Squeezed by the fingers, this lever pushes the sliding housing of a pipette down to strip off twelve tips.

Positions are from its pivot, a 2 mm pin:
- The neck, 10 mm across, stands 12 mm inward; the housing's top lies 4 mm below the pivot. It must be pushed 6 mm down, evenly on both sides of the neck, with up to 71 N.
- The collar that holds the pin gives a gap 11.45 mm wide at the pivot, a round space 20 mm across about the neck, and a stop 2.4 mm above the pivot. Its outside is 12 mm from the neck's axis, and 14.7 mm beside the pivot.
- The grip rises above the collar. Its belly reaches 19 mm from the neck's axis at 55 mm height and must not be touched.
- Fingers press about 45 mm above the pivot, with no more than 30 N. The lever must withstand 40 N there.
- Steam at 121 °C, ethanol.
- 3,000 a year.

71 N from 30 N needs a ratio of at least 2.4. The fork's toes touch the housing 18.4 mm from the pivot and the fingers press square on the arm, 50 mm away, so the ratio is 2.7 and the effort about 26 N. The 6 mm push takes a swing of 19.5°.

The arm runs outward past the collar, turns up through an elbow and leans away from the grip. At full swing it still clears the belly by about 1 mm. It is 11 mm wide and 4.5 mm thick, with rounded edges for the fingers.

On the other side a fork, 11.2 mm between its cheeks, straddles the neck. Round toes of 1.5 mm radius roll on the housing as the angle changes.

At 40 N the moment at the pivot hole is about 2,000 N mm, or some 67 MPa. That suits PPS with 40% glass, which also stands the steam. It is moulded in one piece, with draft from the middle plane to both sides. Only the gap between the cheeks is drafted upward, and needs a slide in the mould.

The part in build123d (millimetres):

```python
"""Lever. About its pivot: the arm rises on the -x side, the fork straddles the neck on the other."""

import math
from build123d import *

DRAFT = 0.6
SLOPE = math.tan(math.radians(DRAFT))
SLEEVE_Z = 27
SLEEVE_H = 58
TOP_Z = SLEEVE_Z + SLEEVE_H
TOP_H = 4
CEILING = 95.4
PIVOT_X = -12
PIVOT_Z = 93
PIVOT_D = 2
LEVER_T, LEVER_W, ELBOW_X, ELBOW_R, LEVER_LEAN, LEVER_ARM = 4.5, 11, -21, 12.5, 11, 42
TOE_X, TOE_R, FORK_IN, FORK_OUT, FLARE_X = 6.4, 1.5, 5.6, 8.2, -6.5


def crotch(height=10):
    with BuildPart() as room:
        with BuildSketch(Plane.XY.offset(-5)):
            with Locations((4 - PIVOT_X, 0)):
                SlotCenterToCenter(8, 2 * FORK_IN)
        extrude(amount=height, taper=-DRAFT)
    return room.part


toe = (TOE_X - PIVOT_X, TOP_Z + TOP_H + TOE_R - PIVOT_Z - FORK_IN * SLOPE)
top, neck = CEILING - PIVOT_Z + FORK_IN * SLOPE, -PIVOT_X
with BuildPart() as arm:
    with BuildSketch(Plane.XZ):
        with BuildLine() as path:
            foot = Line((0, 0), (ELBOW_X - PIVOT_X, 0))
            elbow = JernArc(foot @ 1, foot % 1, ELBOW_R, LEVER_LEAN - 90)
            Line(elbow @ 1, elbow @ 1 + elbow % 1 * LEVER_ARM)
        make_face(path.wire().offset_2d(LEVER_T / 2).edges())
    extrude(amount=LEVER_W / 2, taper=DRAFT)
    fillet(arm.faces().sort_by(Axis.Y)[0].edges(), 1.2)
with BuildPart() as lever:
    with BuildSketch(Plane.XZ):
        with Locations(toe):
            Circle(TOE_R)
        Polygon((0, -LEVER_T / 2 + 0.1), (toe[0] - 0.2, toe[1] - TOE_R + 0.05), (toe[0] + 1, toe[1]), (toe[0] - 1, top), (toe[0] - 5, top), (0, LEVER_T / 2 - 0.1), align=None)
    extrude(amount=FORK_OUT, taper=DRAFT)
    with BuildSketch():
        Polygon((0, 0), (0, -3), (neck + FLARE_X, -LEVER_W / 2), (neck + FLARE_X + 3, -FORK_OUT), (neck + 5, -FORK_OUT), (toe[0] + TOE_R, -FORK_IN), (toe[0] + TOE_R, 0), align=None)
    extrude(amount=5, both=True, mode=Mode.INTERSECT)
    add(arm)
    mirror(about=Plane.XZ)
    add(crotch(), mode=Mode.SUBTRACT)
    Cylinder((PIVOT_D + 0.1) / 2, 2 * LEVER_W, rotation=(90, 0, 0), mode=Mode.SUBTRACT)

result = lever.part
```
